- Body-side half of a toy robot's left thigh: it swings 12° each way at the hip and carries the knee.
- Datum: hip axis at the seam with the outer half. "In" means toward the body.
- Pelvis: a 14 mm journal on the hip axis. Its flank, within a 27.7 mm radius, stands 14.5 mm in. From the flank a pin, up to 6.6 mm across, reaches out past the seam, 22 mm behind the axis and 1.5 mm below; it carries the leg link.
- Rocker: a 6 mm ball, 16.5 mm below the axis and 12 mm in, drives the thigh with up to 15 N. It shifts about 0.4 mm up and down.
- Shin: a pivot boss, up to 8.35 mm across, 67 mm below and 3 mm ahead; the shin's cheek is 15 mm in.
- A leg link, 7 mm thick and centred on the seam, passes behind the hip and down through the thigh.
- Outer half: 5.4 mm screw posts at 26 mm ahead, 47 below and at 11 mm ahead, 9 below.
- Two 0.9 mm leads leave at the top, 9 mm in.
- Standing load 10 N; 100,000 yearly.

Three neighbours press on this half from the body's side, so that side decides its shape. It is scooped out round the hip to 14.1 mm from the seam, 0.4 mm clear of the pelvis. A boss behind the scoop's wall gives the journal a 14.2 mm bearing, 3.6 mm long.

Below it, a slot 6.3 mm wide and 7.5 mm high takes the rocker's ball. The width carries the push with little play, and the height lets the ball shift as the thigh tilts. A collar of 1.6 mm walls stiffens the slot's edge against the 15 N.

At the knee a 23 mm drum ends 14.6 mm in, just short of the shin's cheek, with an 8.5 mm hole for the pivot boss.

Both screws enter from this side, where they show least, in wells that centre the outer half's posts. Windows at the seam pass the link, the shin and the leads. The one behind the hip goes right through the wall, so that the pelvis's pin can reach the link and stay clear as the thigh swings.

The half is ABS, with 1.6 mm walls. Bearing, slot and wells all lie along the pull, so no slide is needed.

CAD program (CadQuery, mm):

```python
"""Left thigh inner."""

import math
import cadquery as cq

WALL = 1.6
DRAFT = 0.035
END_DRAFT = 0.035
RIB_DRAFT = 0.011
SINK = 0.5  # a room reaches this far past its parting
CLOSE_PLAY = 0.15
CLEAR = 2.9
BOSS = 5.4
WELL = 5.3
WELL_BOSS = 8.0
FLOOR = 1.8
SPIGOT = 1.2
TALL = 70


def blends(lines, radii):
    """The straights and corner rounds of a run of points, each as its poles (point, next point, share of the way)."""
    cuts = []
    for i in range(len(radii) - 1):
        long = max((line[i + 1] - line[i]).Length for line in lines)
        a, b = radii[i] / long, radii[i + 1] / long
        cuts.append((a / (a + b), b / (a + b)) if a + b > 0.9 else (a, b))
    runs = []
    for i, (a, b) in enumerate(cuts):
        j = i + 1
        if a + b < 0.95:
            runs.append([(i, j, a), (i, j, 1 - b)])
        if b:
            runs.append([(i, j, 1 - b), (j, j, 0), (j, j + 1, cuts[j][0])])
    return runs


def mitre(normals, depth):
    """The shift that takes a corner point in by depth from each of its faces."""
    mean = sum(normals, cq.Vector()).normalized()
    units = (cq.Vector(1, 0, 0), cq.Vector(0, 1, 0), cq.Vector(0, 0, 1))
    rows = [sum((n * n.toTuple()[k] for n in normals), unit * 0.03) for k, unit in enumerate(units)]
    want = (sum(normals, mean * 0.03) * -depth).toTuple()
    duals = [rows[(k + 1) % 3].cross(rows[(k + 2) % 3]) for k in range(3)]
    return sum((d * w for d, w in zip(duals, want)), cq.Vector()) * (1 / rows[0].dot(duals[0]))


def facing(points):
    """The normal of a flat polygon."""
    return sum((a.cross(b) for a, b in zip(points, points[1:] + points[:1])), cq.Vector()).normalized()


def set_in(cage, depth):
    """The cage moved in by depth. Its flat ends stay flat, and its rim goes past the parting by SINK."""
    count = len(cage[0])
    ends = {0: facing(cage[0]) * -1, len(cage) - 1: facing(cage[-1])}
    moved = []
    for k, line in enumerate(cage):
        moved.append([])
        for i, p in enumerate(line):
            across = [(line[i + s] - p) * s for s in (-1, 1) if 0 <= i + s < count]
            along = [(cage[k + s][i] - p) * s for s in (-1, 1) if 0 <= k + s < len(cage)]
            normals = [a.cross(b).normalized() for a in across for b in along]
            shift = mitre(normals + ([ends[k]] * 2 if k in ends else []), depth)
            rim = i in (0, count - 1)
            if rim:
                shift = cq.Vector(shift.x, shift.y, -SINK)
            if k in ends:
                level = cq.Vector(ends[k].x, ends[k].y, 0) if rim else ends[k]
                shift = shift - level * ((shift.dot(ends[k]) + depth) / level.dot(ends[k]))
            moved[-1].append(p + shift)
    return moved


def patch_face(poles):
    """The Bezier face of a grid of poles, two or three each way."""
    if len(poles[0]) == 2:
        poles = list(zip(*poles))
    face = cq.Face.makeRuledSurface(cq.Edge.makeBezier(list(poles[0])), cq.Edge.makeBezier(list(poles[-1])))
    if len(poles) == 2:
        return face
    surface = face._geomAdaptor()
    surface.IncreaseDegree(2, 2)
    for i, row in enumerate(poles, 1):
        for j, p in enumerate(row, 1):
            surface.SetPole(i, j, p.toPnt())
    return face.trim(0.0, 1.0, 0.0, 1.0)


def skinned(cage, across, along, depth):
    """The solid of a cage: curved patches over its rounded edges, and flat faces on its ends and on the parting."""
    def lidded(lines):
        def shrunk(line):
            centre = (line[0] + line[-1]) * 0.5
            return [p + (centre - p) * 0.5 for p in line]

        return [shrunk(lines[0])] + lines + [shrunk(lines[-1])]

    def mix(points, run):
        return [points[i] + (points[j] - points[i]) * f for i, j, f in run]

    def flat(edges):
        return cq.Face.makeFromWires(cq.Wire.assembleEdges(edges))

    radii = [0, *along, 0]
    rounds = blends(cage, across)
    bands = blends(list(zip(*lidded(cage))), radii)
    bands = [b for b in bands if not (len(b) == 2 and (b[0][0] == 0 or b[0][1] == len(radii) - 1))]
    if depth:
        cage = set_in(cage, depth)
    lines = [[cq.Vector(p.x, p.y, -p.z) for p in line] for line in lidded(cage)]
    grid = []
    for band in bands:
        rings = list(zip(*[mix(column, band) for column in zip(*lines)]))
        grid.append([[mix(ring, run) for ring in rings] for run in rounds])
    faces = [patch_face(patch) for band in grid for patch in band]
    sills = []
    for band, k in ((grid[0], 0), (grid[-1], -1)):
        sills.append(cq.Edge.makeLine(band[0][k][0], band[-1][k][-1]))
        faces.append(flat([cq.Edge.makeBezier(patch[k]) for patch in band] + sills[-1:]))
    faces.append(flat([cq.Edge.makeBezier([ring[k] for ring in band[k]]) for band in grid for k in (0, -1)] + sills))
    return cq.Workplane(obj=cq.Solid.makeSolid(cq.Shell.makeShell(faces)))


def hull(rows, radii, depth=0.0):
    """A body of sections along y. rows: (place, radius there, from, to, height, bevel at from, bevel at to).
    A bevel is (across, down); place may be a pair, for the two sides. radii: of a section's four corners."""
    cage = []
    for k, (place, _, a, b, high, (in_a, down_a), (in_b, down_b)) in enumerate(rows):
        at_a, at_b = place if isinstance(place, tuple) else (place, place)
        lean = END_DRAFT * ((k == 0) - (k == len(rows) - 1))
        section = [
            (a, 0),
            (a + DRAFT * (high - down_a), high - down_a),
            (a + in_a, high),
            (b - in_b, high),
            (b - DRAFT * (high - down_b), high - down_b),
            (b, 0),
        ]
        cage.append([cq.Vector(u, at_a + (at_b - at_a) * (u - a) / (b - a) + lean * z, z) for u, z in section])
    return skinned(cage, [0, *radii, 0], [row[1] for row in rows], depth)


def plateau(x0, x1, y0, y1, z0, z1, slope=DRAFT):
    """A drafted oblong pad, from z0 to z1; it narrows toward z1 by slope."""
    return (
        cq.Workplane("XY", origin=((x0 + x1) / 2, (y0 + y1) / 2, z0))
        .rect(x1 - x0, y1 - y0)
        .extrude(z1 - z0, taper=math.degrees(math.atan(slope)))
    )


def post(at, d, z0, z1, slope=RIB_DRAFT):
    """A round post or core pin of diameter d at z0, which narrows toward z1."""
    long = abs(z1 - z0)
    return cq.Workplane(
        obj=cq.Solid.makeCone(d / 2, d / 2 - slope * long, long, cq.Vector(*at, z0), cq.Vector(0, 0, z1 - z0))
    )


def turned(profile, place):
    """A body of revolution about z from (radius, depth) points."""
    return (
        cq.Workplane("XZ", origin=place)
        .polyline([(r, -z) for r, z in profile])
        .close()
        .revolve(360, (0, 0, 0), (0, 1, 0))
    )


def rooted(room, features):
    """Bosses and ribs, ended in the middle of the wall: room is the body set in by half a wall."""
    outside = cq.Workplane("XY", origin=(0, 0, -150.2)).box(1000, 1000, 150, centered=(True, True, False)).cut(room)
    joined = features[0]
    for feature in features[1:]:
        joined = joined.union(feature)
    return joined.cut(outside)


def column(at, d, tip):
    """A post that hangs from the wall and is d thick at its tip."""
    return post(at, d + 2 * RIB_DRAFT * TALL, tip - TALL, tip)


def well(place):
    """The well of a screw's head, its hole, and the socket that centres the boss of the other half."""
    seat = BOSS / 2 + 0.12
    profile = [
        (0, -SPIGOT - 0.05),
        (seat + 0.35, -SPIGOT - 0.05),
        (seat, -SPIGOT + 0.3),
        (seat, 0),
        (CLEAR / 2, 0),
        (CLEAR / 2, FLOOR),
        (WELL / 2, FLOOR),
        (WELL / 2 + RIB_DRAFT * TALL, FLOOR + TALL),
        (0, FLOOR + TALL),
    ]
    return turned(profile, place)


def pilot(place, deep, d, slope=0.0095):
    """A cored hole with a lead-in."""
    return turned([(0, -0.05), (d / 2 + 0.35, -0.05), (d / 2, 0.3), (d / 2 - slope * deep, deep), (0, deep)], place)


def bore(at, d, z0=-60, z1=60):
    return cq.Workplane("XY", origin=(*at, z0)).circle(d / 2).extrude(z1 - z0)


def notch(x0, x1, y0, y1, high):
    """A window that is open to the parting."""
    grow = DRAFT * 12
    return plateau(x0 - grow, x1 + grow, y0 - grow, y1 + grow, 12, -high)


HIP_Y = 39
KNEE = (-3, -67)
HIP_BEARING = (-10.5, 14.05)  # level of the mouth, and the journal's size for it
LEG_LEADS = (0, -9)  # x and z where the motor's leads leave the top of the thigh, under the belt
PELVIS_HALF = 24.5
ROCKER_Y = -16.5
BALL = 6
PELVIS_ROOM = 27.7  # the thigh is hollowed round the pelvis
KNEE_D, KNEE_FORK = 25, 15
B2, B3, B4, B5 = ((b, b) for b in (2, 3, 4, 5))
THIGH_ROWS = [
    ((-63, -60.5), 1.2, -36, 5, 19, B5, B3),
    (-50, 8, -37, 8, 21, B5, B3),
    (-31, 14, -33.5, 14.5, 21, (4, 5), B4),
    (-10, 8, -23, 25, 19, (4, 5), B4),
    ((8, 5), 6, -12.5, 26, 13.4, B3, B4),
    ((14.6, 11.3), 2, -4, 18, 11.5, B2, B2),
]
THIGH_SCREWS = [(-26, -47, 0), (-11, -9, 0)]
KNEE_RELIEF = (1.7, -58.5)  # blunts the inside corner where the knee's drum meets the wall


def thigh_body(depth=0.0):
    drum = post(KNEE, 23 - 2 * depth, SINK if depth else 0, -(KNEE_FORK + 1), DRAFT)
    return (
        hull(THIGH_ROWS, [1.5] * 4, depth)
        .union(drum)
        .cut(post(KNEE, KNEE_D + 3.2 + 2 * depth, -30, -(KNEE_FORK - 0.4 - depth), DRAFT))
        .cut(post((0, 0), 2 * (PELVIS_ROOM + 0.6 + depth), -30, PELVIS_HALF - HIP_Y + 0.4 + depth, DRAFT))
    )


def thigh_windows():
    return [
        notch(14.5, 32, -11.4, 9, 24),
        notch(-2, 18, -64, -43, 4.4),
        notch(-17, 11, -82, -58.6, 6),
        notch(LEG_LEADS[0] - 1.6, LEG_LEADS[0] + 1.6, 10.5, 17, 1.4 - LEG_LEADS[1]),
    ]


def thigh_half():
    x0, x1 = -BALL / 2 - 0.15, BALL / 2 + 0.15
    y0, y1 = ROCKER_Y - BALL / 2 - 0.9, ROCKER_Y + BALL / 2 + 0.6
    mouth, journal = HIP_BEARING
    inside = [column((x, y), WELL_BOSS, z + SPIGOT) for x, y, z in THIGH_SCREWS]
    inside.append(plateau(x0 - WALL, x1 + WALL, y0 - WALL, y1 + WALL, -20, -10, RIB_DRAFT))
    inside.append(column((0, 0), journal + 3, mouth))
    holes = [well(place) for place in THIGH_SCREWS]
    holes += [
        bore(KNEE, WELL_BOSS + 0.35 + CLOSE_PLAY),
        plateau(x0, x1, y0, y1, -9, -16, RIB_DRAFT),
        pilot((0, 0, mouth), 6, journal + CLOSE_PLAY),
        post(KNEE_RELIEF, 3.6, 0, -12.9),
        *thigh_windows(),
    ]
    half = thigh_body().cut(thigh_body(WALL)).union(rooted(thigh_body(WALL / 2), inside))
    for hole in holes:
        half = half.cut(hole)
    return half


result = thigh_half()
```
